Four small lifting rotors on a toy aircraft each need a shaft, which makes 200,000 a year. It runs at up to 7,500 rpm in two bronze bushes of 2 mm bore, at z = -5.6 to -2.6 and 15.1 to 18.1 mm. Below them a nylon gear with a 2.16 mm bore fills z = -9.2 to -5.7 and brings in 9 N mm; the housing's floor is at z = -10.2. Above, a plastic propeller hub starts at z = 18.6 and its bore ends at z = 28. A 1.2 mm screw crosses that hub at z = 24.6. The propeller pulls upward with 0.65 N, must not slip, and has to come off with a small screwdriver.

The pull has to end on something solid, so the shaft gets a head, 3.2 mm across and 0.8 mm thick, under the gear. That makes it a small headed pin, and at this volume heading from wire wastes little steel. Stainless needs no plating that would upset the running fit.

The shank is 1.96 mm, which leaves 0.04 mm in the bushes. Under the gear it grows to 2.2 mm and is knurled, so that the nylon hub presses on and can't turn. Torsion in the plain shank is 16 x 9 / (π x 1.96³) = 6 MPa.

From z = 22 up, two flats 1.5 mm apart drive the propeller and turn its screw hole into line with the shaft's. The cross hole is 1.25 mm, so the screw passes freely. It leaves at most 0.35 mm of steel on either side, thinning to almost nothing at the flats, which makes this the weakest section; the propeller's hub surrounds it.

CAD program (build123d, mm):

```python
"""Rotor shaft. Headed, knurled under the gear, and flattened for the propeller. The knurl is drawn as a plain cylinder of its outside diameter."""

from build123d import *

GEAR_HUB = (-9.2, -5.7)
BUSH_BORE = 2
SHAFT_D, SHAFT_SEAT_D, SHAFT_HEAD, SHAFT_TOP = BUSH_BORE - 0.04, 2.2, (3.2, 0.8), 28  # the running clearance comes off the shaft
FLATS, FLATS_Z = 1.5, 22  # across and foot of the two flats that drive the propeller
CROSS_Z = 24.6
CROSS_HOLE = 1.25


def outline(points, inset=0, radius=0):
    """A flat face through the corners, drawn in by inset, its corners rounded."""
    corners = [Vector(*p) for p in points]
    if sum(a.cross(b).Z for a, b in zip(corners, corners[1:] + corners[:1])) < 0:
        corners.reverse()
    inward = [Vector(0, 0, 1).cross(b - a).normalized() for a, b in zip(corners, corners[1:] + corners[:1])]
    corners = [p + (m + n) * (inset / (1 + m.dot(n))) for p, m, n in zip(corners, inward[-1:] + inward[:-1], inward)]
    with BuildSketch() as sketch:
        Polygon(*corners, align=None)
        if radius:
            fillet(sketch.vertices(), radius)
    return sketch.face()


def panel(x0, x1, y0, y1, radius=0):
    return outline([(x0, y0), (x1, y0), (x1, y1), (x0, y1)], radius=radius)


def prism(face, z0, z1, taper=0):
    """The face at z0, drawn up or down to z1 and narrowing by the taper."""
    start = Plane((0, 0, z0), z_dir=(0, 0, z1 - z0))
    with BuildPart() as solid:
        extrude(Pos(0, 0, z0) * face, abs(z1 - z0), dir=start.z_dir)
        if taper:
            draft(solid.faces().sort_by(Axis.Z)[1:-1], start, taper)
    return solid.part


def rod(start, end, d):
    way = Vector(end) - Vector(start)
    return Solid.make_cylinder(d / 2, way.length, Plane(start, z_dir=way))


def spun(points):
    """A profile in radius, z turned about Z; a third number rounds that corner."""
    with BuildSketch() as profile:
        add(outline([p[:2] for p in points]))
        for r, z, radius in (p for p in points if any(p[2:])):
            fillet(vertices().sort_by_distance((r, z))[0], radius)
    return Solid.revolve(Plane.XZ * profile.face(), 360, Axis.Z)


SHAFT_PROFILE = [(0, GEAR_HUB[0] - SHAFT_HEAD[1]), (SHAFT_HEAD[0] / 2, GEAR_HUB[0] - SHAFT_HEAD[1]), (SHAFT_HEAD[0] / 2, GEAR_HUB[0]), (SHAFT_SEAT_D / 2, GEAR_HUB[0]),
                 (SHAFT_SEAT_D / 2, GEAR_HUB[1] - 0.6), (SHAFT_D / 2, GEAR_HUB[1] - 0.3), (SHAFT_D / 2, SHAFT_TOP - 0.3), (SHAFT_D / 2 - 0.2, SHAFT_TOP), (0, SHAFT_TOP)]

with BuildPart() as shaft:
    add(spun(SHAFT_PROFILE))
    add([prism(panel(-SHAFT_D, SHAFT_D, side * FLATS / 2, side * SHAFT_D), FLATS_Z, SHAFT_TOP) for side in (-1, 1)], mode=Mode.SUBTRACT)
    add(rod((0, -2, CROSS_Z), (0, 2, CROSS_Z), CROSS_HOLE), mode=Mode.SUBTRACT)

result = shaft.part
```
